- 160 a year.
- This part is one side, with half the floor, of a trough in which an energy chain glides along a girder. An equal part faces it across the chain's middle, and two follow each other along the run. The girder carries two such troughs, each with its own chain.
- Datum: the chain's middle plane, its underside, and the start of the trough.
- Chain: 44 wide, 35 high. Its upper run slides back over the lower one and must be kept in line.
- Run to be supported: 3240 long in all.
- Fixed end: a flat tongue on the trough's floor with two M5 threads, 25 from the start and 10 either side of the middle.
- Girder posts: 60 wide, every 415, with faces 26 from the middle plane. The girder's chord lies 3 below the chain.
- Grinding dust and some oil collect in the trough.

A trough 52 wide with walls 65 high can't be folded whole, since at the second fold the first wall would meet the punch. So each side is an angle, laser-cut from 2 mm S235 and folded once. Two are stitch-welded floor to floor from below.

- The floor is 26 wide. On the girder's side, the wall then lies on the posts and is welded there, and 48 mm stays inside for the 44 chain.
- The wall is 65 high, 63 above the floor. It holds the lower run and guides the lower 28 mm of the run sliding on top.
- With 2 mm of sheet, the floor clears the chord by 1 mm.
- Two lengths of 1640 cover the 3240 run.
- A 5.5 hole at each end, 25 in and 16 from the wall's outer face, takes a tongue screw. With holes at both ends one part fits all eight places, and those not used drain the trough.

The part in OpenSCAD (millimetres):

```openscad
/*
Traverse tray. One side of the trough, which is too narrow to fold whole; two are stitch-welded floor to floor, from below.

X runs along the trough from one end of the part, Y from the wall's outer face, Z up from the floor's underside.
The chain's middle plane is y = 26, and its underside z = 2.
*/

$fn = 96;
eps = 0.01;

clearance = 5.5;  // M5

// the traverse chains' fixed ends lie flat, so that an upper run glides over them
tongue = 45;
tongue_screws = [-20, 20];

// two lengths a side; the chains glide in this trough
length = 1640;
width = 52;
inner = 65;
t = 2;

// those not used are drains
tongue_holes = [
    for (x = [tongue + tongue_screws[0], length - tongue - tongue_screws[0]])
        [x, (width - tongue_screws[1]) / 2]
];

// A rectangle from [corner, corner] to [x1, y1], with its first corner rounded.
module rounded_span(corner, x1, y1, radius) {
    hull() {
        translate([corner + radius, corner + radius]) circle(radius);
        translate([corner, y1 - 1]) square([x1 - corner, 1]);
        translate([x1 - 1, corner]) square([1, y1 - corner]);
    }
}

module section() {
    difference() {
        rounded_span(0, width / 2, inner, 2 * t);
        rounded_span(t, width / 2 + eps, inner + eps, t);
    }
}

difference() {
    rotate([90, 0, 90]) linear_extrude(length) section();
    for (p = tongue_holes)
        translate([p[0], p[1], -1]) cylinder(d = clearance, h = t + 2);
}
```
